A drive tube, 57.15 mm outside and 49.15 mm inside, needs a splined socket welded to each end so that it can slide onto two shafts and pass on 40 N m. Both shafts have external splines of module 1, 50 teeth, 20° and 24 mm length, with a tip diameter of 52 mm; on one the teeth start 18 mm from a shoulder, on the other 5 mm, and the finished tube should float 1 mm endwise between the shoulders. One design should serve both ends, 800 pieces a year, and nothing may stand out beyond the tube's outside. The tube runs dry apart from assembly paste.

Broaching the tube itself would mean a tool more than a metre long, so the teeth go into a short sleeve. It is turned from 42CrMo4 to the tube's own 57.15 and 49.15 mm, which makes a plain butt weld that can be dressed flush.

The spline is broached right through, as a broach needs an open far end. About 2.5 mm of wall stays over the tooth gaps, ample for 40 N m on a 50 mm pitch circle.

Length follows from the shaft with the long neck. Its teeth reach about 42 mm into the sleeve, so 56 mm keeps them some 14 mm away from the weld and its distortion. On the other shaft they end further from it still, and the same sleeve fits. A tapered mouth, opening to 53 mm, guides the 52 mm spline in when the tube is slid home blind.

CAD program (CadQuery, mm):

```python
"""Outer spline sleeve."""

import math
import cadquery as cq


def polar(radius, angle):
    return radius * math.cos(math.radians(angle)), radius * math.sin(math.radians(angle))


class Teeth:
    """Involute teeth of 20 degrees, with a gap on +X."""

    def __init__(self, module, count):
        self.module = module
        self.count = count

    @property
    def tip(self):
        return self.module * (self.count + 2)


LEAD_IN = 0.5
OUTER_SPLINE = Teeth(1, 50)
OUTER_TUBE = (57.15, 49.15)
SLEEVE_LENGTH = 56


def gap_flank(teeth, play):
    """(radius, angle) of three points on the flank of a gap, from near the root to just past the tip."""
    pitch = teeth.module * teeth.count / 2
    base, root, tip = pitch * math.cos(math.radians(20)), pitch - 1.25 * teeth.module, pitch + 1.1 * teeth.module
    roll = lambda r: math.sqrt((r / base) ** 2 - 1) - math.acos(base / r)
    half = lambda r: math.degrees(math.pi / 2 / teeth.count + play / 2 / pitch + roll(r) - roll(pitch))
    low = max(base, root + 0.3 * teeth.module)
    return [(r, half(r)) for r in (low, (low + tip) / 2, tip)]


def spline_socket(teeth):
    """The broached outline that takes a splined end with a sliding fit."""
    flank = gap_flank(teeth, play=-0.04)
    return [polar(r, 360 * k / teeth.count + a) for k in range(teeth.count) for r, a in [*((r, -a) for r, a in flank[::-1]), *flank]]


teeth = OUTER_SPLINE
outside, bore, mouth = OUTER_TUBE[0] / 2, OUTER_TUBE[1] / 2, (teeth.tip + 1) / 2

# The half section, with every square outer corner broken.
profile = [
    (mouth, 0),
    (outside - LEAD_IN, 0),
    (outside, LEAD_IN),
    (outside, SLEEVE_LENGTH - LEAD_IN),
    (outside - LEAD_IN, SLEEVE_LENGTH),
    (bore + LEAD_IN, SLEEVE_LENGTH),
    (bore, SLEEVE_LENGTH - LEAD_IN),
    (bore, 3.5),
]

socket = cq.Workplane("XY").polyline(spline_socket(teeth)).close().extrude(SLEEVE_LENGTH)

sleeve = (
    cq.Workplane("XZ")
    .polyline(profile)
    .close()
    .revolve(360, (0, 0, 0), (0, 1, 0))
    .cut(socket)
)

result = sleeve
```
